- Ties together the two long rails of a small robot's frame.
- The rails are 25 mm square, with their inner faces 330 mm apart. The part butts against both.
- A flat floor plate lies on the rails' tops, so nothing may stand above them.
- Worst load: half of an 11 kg battery and tray, tripled for bumps, taken as 160 N at mid-length.
- The frame is welded all round and then goes through a coating oven.
- 80 a year.

The load is light: 160 N × 330/4 = 13 N m. A 25 × 25 × 1.6 mild steel tube has a section modulus of about 1,020 mm³, so it sees 13 MPa. A smaller tube would carry that too, but this size matches the rails. Top and bottom lie flush, the floor plate rests flat, and the corners weld without packing.

Each piece is sawn square to 330 mm, with no end shaping. Welding against the rails shuts both ends, and the air inside would then expand in the oven. One 4.2 mm hole through a single wall at mid-length lets it out. The tube is fitted with that hole facing down.

The model, in build123d:

```python
"""Cross tube. It is drawn on end: z runs along it from one sawn end, and -y is down once it is fitted."""

from build123d import *

TUBE, TUBE_WALL, FRAME_X = 25, 1.6, 190  # square tube, and the rails' outer faces
CROSS_L = 2 * (FRAME_X - TUBE)
VENT_D = 4.2  # lets the air out of a tube that is welded shut
UP = (0, 0, 1)
AHEAD = (0, -1, 0)


def at(x, y, z, up=UP):
    """A place whose z points along up."""
    return Location(Plane((x, y, z), x_dir=(0, 1, 0) if abs(up[0]) > 0.5 else (1, 0, 0), z_dir=up))


def holes(places, diameter, depth):
    with Locations(*places):
        Hole(diameter / 2, depth)


def square_tube(size, wall, length):
    with BuildSketch() as section:
        RectangleRounded(size, size, 2 * wall)
        RectangleRounded(size - 2 * wall, size - 2 * wall, wall, mode=Mode.SUBTRACT)
    extrude(section.sketch, amount=length)


with BuildPart() as tube:
    square_tube(TUBE, TUBE_WALL, CROSS_L)
    holes([at(0, -TUBE / 2, CROSS_L / 2, AHEAD)], VENT_D, 2 * TUBE_WALL)

result = tube.part
```
